- Hollow axle of a camera gimbal's yaw and roll joints; cables run through it and twist as the joint turns.
- Datum: outer face of the first bearing, z into the hub.
- Bearings: bore 6, z 0 to 3 and 5.8 to 8.8; inner rings Ø7 outside, which must slide on.
- Rotor cup: floor 1.2 thick, inner face at z −0.4, with a Ø6 hole countersunk 0.5 outside. Must never work loose.
- Nut M6 × 0.35, z 8.8 to 10, takes up the bearing play.
- Cables: 24 wires of Ø0.4 and one cable of 2.4; plugs of 4.6 × 1.2 pass first.
- An encoder magnet sits round the nut.
- Load: 30 N sideways at z −33.6.
- 2,000 a year.

The plugs measure 4.75 mm across their corners, so the bore is 4.8, and the bearings fix the outside at 5.99. That leaves a wall of just under 0.6. At the first bearing's middle, 30 N at 35.1 mm is 1,053 N·mm over 12.4 mm³, or 85 MPa. Stainless 304 bears that, is ductile enough to flare, and hardly disturbs the encoder's field.

A seat of 1.2 mm is too short for a press fit, so the shaft is riveted. A flange, Ø7 × 0.4, lies inside the cup and also backs the first bearing's inner ring without touching its shield. The end that passes the cup's floor is flared into the countersink, and the flare makes a smooth mouth for the wires.

The thread takes the last 1.8 mm and starts a little inside the second bearing, so the nut can always close the play. The bore's edge is broken there too. The whole piece is 11.6 long.

The part in FreeCAD (millimetres):

```python
"""Long shaft. z = 0 is the end of the hub; the brief's datum, the first bearing's outer face, is at z = -1."""

import FreeCAD as App
import Part
from FreeCAD import Vector

EDGE, TAPER = 0.3, 0.2  # broken edges and lead-ins; on a thin wall a lead-in is as long, but only so deep
BEARING_D = 6
INNER_RING_OD = 7
PROUD = 1  # the first bearing stands out of the hub, which widens the span
SHAFT_PLAY = 0.01
SHAFT_D = BEARING_D - SHAFT_PLAY
SHAFT_BORE = 4.8
LONG_HUB = 7.8
FLANGE_T, FLARE = 0.4, 0.5  # the shaft is riveted: the cup's floor lies between its flange and its flare
FLOOR_TOP = -PROUD - FLANGE_T
FLOOR = 1.2
COLLAR_L = 1.2


def turned(*points):
    """A solid of revolution about z, from (radius, z) points."""
    outline = [Vector(r, 0, z) for r, z in points]
    face = Part.Face(Part.makePolygon(outline + outline[:1]))
    return face.revolve(Vector(0, 0, 0), Vector(0, 0, 1), 360)


def shaft_profile(length):
    """From the flange over the bearings' seat and the thread, and into the passage."""
    flange, r, bore, end = INNER_RING_OD / 2, SHAFT_D / 2, SHAFT_BORE / 2, length + COLLAR_L
    return [(flange, FLOOR_TOP), (flange, -PROUD), (r, -PROUD), (r, end - EDGE), (r - TAPER, end), (bore + EDGE, end), (bore, end - EDGE)]


length = LONG_HUB
floor = FLOOR

seat, bore, back = BEARING_D / 2, SHAFT_BORE / 2, FLOOR_TOP - floor

result = turned(*shaft_profile(length), (bore, back + FLARE), (bore + FLARE, back), (seat + FLARE, back), (seat, back + FLARE), (seat, FLOOR_TOP))
Part.show(result)
```
